- Turned by a thumb bar, this ring lifts a yoke that disconnects a reel's spool.
- Datum: spool axis and the top of the steel link under the ring. Angles are from the thumb bar, at rest, anticlockwise seen from above.
- It turns 22° clockwise on a fixed 14 mm pilot. The link, 1.2 mm thick on a fixed floor, drives it through two 2.7 mm holes at radius 11, at 20° and 200°.
- Two fixed posts, 3 mm thick, stand at radius 10, at 100° and 280°. Their 4.4 mm collars begin at z = 1.6.
- The yoke's two fingers, 2 mm wide and rounded underneath, lie at the same angles and reach radius 14, with their undersides at z = 2.2. They must rise 2.5 mm against 9 N and stay up at the end of the swing.
- It carries a small pawl, 1.2 mm thick with a 4.2 mm bore, at radius 18.5 and 280°, underside at z = 3.15, held by a 2.2 mm tapping screw with a 6 mm washer under its 4.2 mm head.
- Greased, damp; 12,000 a year.

Ramps, pegs and a pivot in one small part that slides under a light load suit moulded acetal.

- The ring is 1.4 mm thick, so the posts' collars hold it down with 0.2 mm of play. Curved slots, 3.4 mm wide, let it swing past the posts.
- Two ramps rise 2.5 mm over a run of 3.7 mm, which uses about 16° of the swing. The rest is flat, so the raised fingers don't push the ring back.
- The ramps lie between radius 12.4 and 14.1. That is just outside the collars, which reach 12.2, and under the fingers' ends.
- Two 2.5 mm pegs below enter the link and take the turning force.
- A lug carries the pawl's pivot, 4 mm across on a 6 mm seat. It stands 0.2 mm higher than the pawl is thick, so the screw can't clamp the pawl.

The part in FreeCAD (millimetres):

```python
"""Clutch cam."""

import FreeCAD as App
import Part
from FreeCAD import Vector
from math import cos, radians, sin


def polar(r, angle, about=Vector(0, 0, 0)):
    return about + Vector(r * cos(radians(angle)), r * sin(radians(angle)), 0)


drive_angle = 215
floor_z = -2
pilot_r = 7
ratchet_z = 2.2
thumb_angle, thumb_swing, lift = 25, 22, 2.5
link_t = 1.2
cam_t = 1.4
cam_r = 14.2
shelf = 0.8
post_r = 10
peg_r = 11
cam_z = floor_z + link_t
yoke_angle = drive_angle + 90
post_foot_d = 3
pivot_r = 18.5
kick_t = 1.2
kick_z = ratchet_z + 0.15


def arc_slot(r, start, end, width, z0, height):
    mid, inner, outer = (start + end) / 2, r - width / 2, r + width / 2
    arcs = [
        Part.Arc(polar(inner, start), polar(inner, mid), polar(inner, end)),
        Part.Arc(polar(inner, end), polar(width / 2, end + 90, polar(r, end)), polar(outer, end)),
        Part.Arc(polar(outer, end), polar(outer, mid), polar(outer, start)),
        Part.Arc(polar(outer, start), polar(width / 2, start - 90, polar(r, start)), polar(inner, start)),
    ]
    face = Part.Face(Part.Wire([arc.toShape() for arc in arcs]))
    return face.extrude(Vector(0, 0, height)).translated(Vector(0, 0, z0))


def clutch_disc(turn):
    """Ring on the frame's pilot, with slots round the yoke posts; X points to the thumb bar."""
    disc = Part.makeCylinder(cam_r, cam_t).cut(Part.makeCylinder(pilot_r + 0.12, cam_t))
    for a in turn, turn + 180:
        disc = disc.cut(arc_slot(post_r, a - 1, a + thumb_swing + 1, post_foot_d + 0.4, 0, cam_t))
    return disc


post_turn = yoke_angle - thumb_angle
peg_at = [polar(peg_r, post_turn + a) for a in (100, 280)]
ramp_in, ramp_start, ramp_run, ramp_arc = 12.4, 0.4, 3.7, (-8, 28)

seat, top, low = kick_z - cam_z, kick_z - cam_z + kick_t + 0.2, cam_t + shelf

# lug for the kick pawl
lug_points = [(ramp_in + 0.2, -5.5), (pivot_r, -2.9), (pivot_r, 2.9), (ramp_in + 0.2, 5.5)]
lug_outline = Part.makePolygon([Vector(x, y, 0) for x, y in lug_points + lug_points[:1]])
lug = Part.Face(lug_outline).extrude(Vector(0, 0, low))
lug = lug.rotated(Vector(0, 0, 0), Vector(0, 0, 1), post_turn)
cam = clutch_disc(post_turn).fuse(lug)

ramp_points = [
    (-cam_r, cam_t), (cam_r, cam_t), (cam_r, low + lift),
    (ramp_start + ramp_run, low + lift), (ramp_start, low), (-cam_r, low),
]
ramp_outline = Part.makePolygon([Vector(0, y, z) for y, z in ramp_points + ramp_points[:1]])
ramp_profile = Part.Face(ramp_outline).extrude(Vector(2 * cam_r, 0, 0))
ramp = arc_slot(
    (ramp_in + cam_r - 0.1) / 2, *ramp_arc, cam_r - 0.1 - ramp_in, cam_t, shelf + lift
).common(ramp_profile)
for a in post_turn, post_turn + 180:
    cam = cam.fuse(ramp.rotated(Vector(0, 0, 0), Vector(0, 0, 1), a))

pivot = polar(pivot_r, post_turn)
cam = (
    cam.fuse(Part.makeCylinder(3, seat, pivot))
    .fuse(Part.makeCylinder(2, top, pivot))
    .cut(Part.makeCylinder(0.85, top, pivot))
)

pegs = [Part.makeCylinder(2.5 / 2, link_t - 0.1, p + Vector(0, 0, 0.1 - link_t)) for p in peg_at]
result = cam.multiFuse(pegs).removeSplitter()
Part.show(result)
```
